- Gives the balancing machine metal to drill away, at each end of a 3 kg servo rotor. It must not shunt the magnets' flux.
- Datum: the end face of the rotor core, where the ring bears.
- Shaft seat: 30.04 in diameter; the ring has 6 mm of length on it. At the rear end the last 2 mm, before a shaft collar of 34, are undercut by 0.25 and give no grip.
- The magnets begin 25 from the axis and should stay uncovered.
- From 5 mm off the core, a bearing's circlip leaves only a 41.6 opening to turn in.
- Speed to 4,500 rpm, rotor to 120 °C. The ring must stay tight without a key or screws.
- Two per motor, 10,000 a year.

The ring must be non-magnetic and easy to drill, which suits 6061-T6. It is turned from hollow bar and parted off.

It has two steps. A disc of 50 mm, 2.5 thick, lies against the core and ends where the magnets begin. It holds the metal to be drilled: a 5 mm hole through it at radius 21 removes 0.13 g, or 2.8 g mm. Behind it a 35 mm hub runs on to 6 mm of length. The hub passes inside the circlip with 3.3 mm to spare all round and gives the ring its grip. At the rear the ring grips only as far as the undercut, and sits between core and collar.

Aluminium grows faster than the steel shaft, so the fit is set for the hot rotor. The bore is 29.97 mm, 0.07 under the seat. At 120 °C half of that is left. Cold, the hoop stress is at most 0.07 / 30 × 69,000 = 160 MPa, below yield. At 200 °C the ring slips on freely.

The part in build123d (millimetres):

```python
"""Balance ring."""

import math
from build123d import *

CORE_BORE = 30
RING_D, RING_T, RING_HUB_D, RING_L, RING_EDGE = 50, 2.5, 35, 6, 0.3
RING_FIT = 0.07  # shrunk on; half of it is left at 120 C
SEAT_FIT = 0.04
RING_BORE = CORE_BORE + SEAT_FIT - RING_FIT


def rounded(corners):
    """Start, crown and end of the arc at each corner (x, y, radius)."""
    spots, rounds = [Vector(*c[:2]) for c in corners], []
    for k, (spot, (*_, radius)) in enumerate(zip(spots, corners)):
        back, ahead = (spots[k - 1] - spot).normalized(), (spots[(k + 1) % len(spots)] - spot).normalized()
        half = math.radians(back.get_angle(ahead)) / 2
        tangent, crown = radius / math.tan(half), radius / math.sin(half) - radius
        rounds.append((spot + back * tangent, spot + (back + ahead).normalized() * crown, spot + ahead * tangent) if radius else (spot,))
    return rounds


def outline(corners):
    """A face from corners (x, y, radius)."""
    rounds = rounded(corners)
    with BuildSketch() as face:
        with BuildLine():
            for before, this in zip([rounds[-1], *rounds], rounds):
                Line(before[-1], this[0])
                if len(this) == 3:
                    ThreePointArc(*this)
        make_face()
    return face.sketch


def section(points):
    """A half section (radius, z), to be revolved about z."""
    return Plane.XZ * outline([(r, z, 0) for r, z in points])


def ring_section():
    r, hub, rim, c = RING_BORE / 2, RING_HUB_D / 2, RING_D / 2, RING_EDGE
    return [(r + c, 0), (rim - c, 0), (rim, c), (rim, RING_T - c), (rim - c, RING_T), (hub, RING_T),
            (hub, RING_L - c), (hub - c, RING_L), (r + c, RING_L), (r, RING_L - c), (r, c)]


with BuildPart() as ring:
    revolve(section(ring_section()), Axis.Z)

result = ring.part
```
